We need 3,000 two-bladed propellers a year that turn clockwise, seen from above, on a small racing quadcopter. Each pushes by thumb onto a plain 1.49 mm shaft, which stands 5.1 mm out of a flat 3.4 mm boss, and nothing else may hold it. It should give 1.7 N at 55,000 rpm on a running diameter of about 65 mm. A camera screw stands 33.3 mm from the axis, 4.5 mm above the boss, so the tips must clear it, also in damp or warm air. Blades hit gates and grass every day. Staff must be able to tell the upper side at a glance.

Daily knocks call for a tough plastic that bends before it breaks, and the quantity pays for a mould, so this is PA6, injection moulded. Nylon swells with damp and stretches at speed. I therefore mould it 64.1 mm across, which leaves 1.25 mm at the camera screw before it grows.

The blade twists from 26° at 6 mm radius to 11° at the tip, because the outer part moves faster. From 12 mm outward it is 0.65 to 0.75 mm thick, and it thickens towards the hub. Outboard of 6 mm a blade weighs about 0.12 g, centred at 17.7 mm. At 55,000 rpm it pulls with some 70 N on 4.7 mm², or 15 MPa.

The hub's bore is 1.41 mm, but its first 2.8 mm is opened to 1.6 mm. Only 2.2 mm of shaft is gripped, which keeps the push within reach of a thumb. A small rib marks each blade's upper side.

CAD program (CadQuery, mm):

```python
"""Clockwise propeller."""

from math import cos, radians, sin
import cadquery as cq

BEARING_BORE = 1.5
SHAFT_D = BEARING_BORE - 0.01
TIP_R = 32
BLADE = [(1, 3.4, 38, 2), (3, 4.8, 33, 1.3), (6, 6.2, 26, 0.9), (12, 7.2, 18.5, 0.75), (18, 7.3, 15.5, 0.7), (24, 6.6, 13.5, 0.65), (29, 5.2, 12, 0.65), (TIP_R, 3.6, 11, 0.65)]
FOIL = [(0.12, 0.92), (0.3, 1), (0.55, 0.97), (0.8, 0.8)]  # (share of the chord from the nose, share of the thickness)
BLADE_Z, CAMBER, LEADING_EDGE, TRAILING_EDGE = 3.8, 0.05, 0.5, 0.3
RIB_AT, RIB, RIB_LEAN = (6, 0.7, 4.7), (0.5, 2.8, 0.7), 20  # marks each blade's upper side
HUB_D, HUB_H, HUB_NECK_D, HUB_NECK_H, HUB_R, HUB_DRAFT = 4.2, 7, 3.5, 1.5, 1, 1
GATE_RING_D, GATE_RING_W = 1.6, 0.3  # a groove round the gate
HUB_BORE = SHAFT_D - 0.08
HUB_BORE_L = 5.6
HUB_MOUTH_D, HUB_MOUTH_L, HUB_LEAD_IN = 1.6, 2.8, 0.2  # only the 2.2 mm above this mouth grip, so that a thumb can press it on


def camber_line(chord, angle, share, lift=0):
    """The point (y, z) of a blade's section at that share of its chord, lifted off the mean line."""
    along = chord * (0.5 - share)
    return along * cos(radians(angle)), BLADE_Z + along * sin(radians(angle)) + (4 * CAMBER * chord * (share * (1 - share) - 0.2) + lift) / cos(radians(angle))


def hub_bore():
    return (
        cq.Workplane("XZ")
        .polyline([(0, 0), (HUB_MOUTH_D / 2 + HUB_LEAD_IN, 0), (HUB_MOUTH_D / 2, HUB_LEAD_IN), (HUB_MOUTH_D / 2, HUB_MOUTH_L - HUB_LEAD_IN), (HUB_BORE / 2, HUB_MOUTH_L),
                   (HUB_BORE / 2, HUB_BORE_L), (0, HUB_BORE_L)])
        .close()
        .revolve(360, (0, 0), (0, 1))
    )


def blade_section(radius, chord, angle, thickness):
    halves = [(0, LEADING_EDGE / 2), *[(share, part * thickness / 2) for share, part in FOIL], (1, TRAILING_EDGE / 2)]
    back, face = ([camber_line(chord, angle, share, side * half) for share, half in halves] for side in (1, -1))
    nose_y, nose_z = camber_line(chord, angle, 0)
    tail_y, tail_z = camber_line(chord, angle, 1)
    return (
        cq.Workplane("YZ", origin=(radius, 0, 0))
        .spline(back)
        .threePointArc((tail_y - TRAILING_EDGE / 3, tail_z), face[-1])
        .spline(face[::-1])
        .threePointArc((nose_y + LEADING_EDGE / 3, nose_z), back[0])
        .close()
        .val()
    )


hub, lean = HUB_D / 2, sin(radians(HUB_DRAFT))

rib = cq.Workplane("XY").box(*RIB).rotate((0, 0, 0), (1, 0, 0), RIB_LEAN).translate(RIB_AT)
blade = cq.Workplane(obj=cq.Solid.makeLoft([blade_section(*station) for station in BLADE])).union(rib)

propeller = (
    cq.Workplane("XZ")
    .polyline([(0, 0), (HUB_NECK_D / 2 - lean * HUB_NECK_H, 0), (HUB_NECK_D / 2, HUB_NECK_H - 0.3), (hub - lean * (BLADE_Z - HUB_NECK_H), HUB_NECK_H), (hub, BLADE_Z),
               (hub - lean * (HUB_H - BLADE_Z), HUB_H), ((GATE_RING_D + GATE_RING_W) / 2, HUB_H), (GATE_RING_D / 2, HUB_H - GATE_RING_W / 2),
               ((GATE_RING_D - GATE_RING_W) / 2, HUB_H), (0, HUB_H)])
    .close()
    .revolve(360, (0, 0), (0, 1))
    .edges(">Z")
    .edges(cq.selectors.RadiusNthSelector(-1))
    .fillet(HUB_R)
    .union(blade)
    .union(blade.rotate((0, 0, 0), (0, 0, 1), 180))
    .cut(hub_bore())
)

result = propeller.mirror("XZ")
```
